Design the upright member that joins a tow hitch's two jaws to the back of a baggage tug, 50 a year. The jaws are horizontal plates 15 mm thick and 150 mm wide, welded to its rear face at 250 to 265 and 325 to 340 mm above ground; two 10 mm stiffening plates stand on the upper jaw, 50 to 60 mm either side of the centre, and are welded to it up to 650 mm. Its front face bolts to a flat pad with four M16 threads, 115 mm either side of the centre at 450 and 570 mm above ground, and the carts pull aft with up to 6.7 kN at 295 mm, outdoors.

The pull acts 155 mm below the lower bolts, so the plate bends most across that row: 6.7 kN x 155 mm = 1.04 kN·m. There it is 300 mm wide, less two 17.5 mm holes, and 15 mm thick. That gives 105 MPa even without help from the stiffeners, against 355 MPa for S355.

The outline follows the load. It is 170 mm wide at the jaws, which leaves 10 mm beside each for the weld, then flares at 45° to 300 mm, so each bolt has 35 mm to the edge. Above the bolts it tapers to 150 mm at a height of 660, past the stiffeners' upper ends.

It is a flat laser-cut blank with its holes in the same cut. Corners are rounded at 8 mm, and it is powder-coated after welding.

The part in CadQuery (millimetres):

```python
"""Hitch plate, drawn lying flat: x runs across the tug from its centre, y is the height above ground, and z runs aft from the face that lies on the pad."""

import cadquery as cq

CLEAR = {3: 3.4, 4: 4.5, 5: 5.5, 6: 6.6, 8: 9, 10: 11, 12: 13.5, 14: 15.5, 16: 17.5}  # ISO 273 holes
HITCH_Z = 295
JAW_GAP = 60
JAW_T = 15
JAW_W = 150
HITCH_TOP = 660
HITCH_BOLTS = [(y, z) for y in (-115, 115) for z in (450, 570)]

JAW_Z = (HITCH_Z - JAW_GAP / 2 - JAW_T, HITCH_Z + JAW_GAP / 2)

half = [(JAW_W / 2 + 10, JAW_Z[0]), (JAW_W / 2 + 10, 350), (150, 415), (150, 605), (JAW_W / 2, HITCH_TOP)]
plate = (
    cq.Workplane("XY")
    .polyline(half + [(-y, z) for y, z in half[::-1]])
    .close()
    .extrude(JAW_T)
    .edges("|Z")
    .fillet(8)
    .faces(">Z")
    .workplane(origin=(0, 0, 0))
    .pushPoints(HITCH_BOLTS)
    .hole(CLEAR[16])
)

result = plate
```
